Two of these join a clinching tong's frame to the bracket that hangs it on a robot, one on each side.

- Frame pad: flat, 24.5 from the mid plane, with four M12 threads on 50 × 22 and two 8 mm dowels, 70 apart on the pattern's long centreline.
- Bracket cheek: inner face 70.5 from the mid plane, same pattern, clearance holes.
- Screws and dowels pass from the cheek into the frame.
- Room, from the pattern's middle: the frame thickens 36 above; an equipment bracket begins 50 below.
- Load: the pair carries about 130 kg in any attitude; allow 3 kN with the robot's motion.
- The bracket is a weldment, so its dowel holes have play.
- 200 a year.

The gap from pad to cheek is 70.5 − 24.5 = 46 mm, and a solid block fills it best: the M12 screws then clamp through steel and the joint holds by friction, far above 3 kN.

I mill it from S355 to 104 × 60 × 46. The length leaves 13 mm of metal outside each dowel hole. The height of 60 spreads the clamping well past the screws and stops 6 mm short of the frame's thicker head.

The screw holes are 13.5. The dowel holes are reamed 0.03 over size, so the block slides onto its pins and still locates; the welded cheek outside can't be relied on for that. All holes are made in one set-up, which keeps them square to the face. The outline's corners are rounded to 4.

The model, in CadQuery:

```python
"""Cheek spacer.

The origin is the middle of the hole pattern, on one of the two clamped faces; x runs along the length, y up and z through the thickness.
PAD_Y, CHEEK_INSIDE and CHEEK_Y are measured from the frame's mid plane, to the pad and to the cheek's inner and outer faces.
"""

import cadquery as cq

CLEAR = {3: 3.4, 4: 4.5, 5: 5.5, 6: 6.6, 8: 9, 10: 11, 12: 13.5, 14: 15.5}  # ISO 273 medium
SLIP = 0.03

FRAME_T = 50
PAD_DEPTH = 0.5
PAD_Y = FRAME_T / 2 - PAD_DEPTH
PAD_PITCH, PAD_DOWEL_PITCH, PAD_DOWEL = (50, 22), 70, 8

CHEEK_T, CHEEK_Y = 9.53, 80
CHEEK_INSIDE = CHEEK_Y - CHEEK_T
SPACER, SPACER_T = (104, 60), CHEEK_INSIDE - PAD_Y

spacer = (
    cq.Workplane("XY")
    .box(*SPACER, SPACER_T, centered=(True, True, False))
    .edges("|Z")
    .fillet(4)
    .faces(">Z")
    .workplane(origin=(0, 0, SPACER_T))
    .rarray(*PAD_PITCH, 2, 2)
    .hole(CLEAR[12])
    .faces(">Z")
    .workplane(origin=(0, 0, SPACER_T))
    .rarray(PAD_DOWEL_PITCH, 1, 2, 1)
    .hole(PAD_DOWEL + SLIP)
)

result = spacer
```
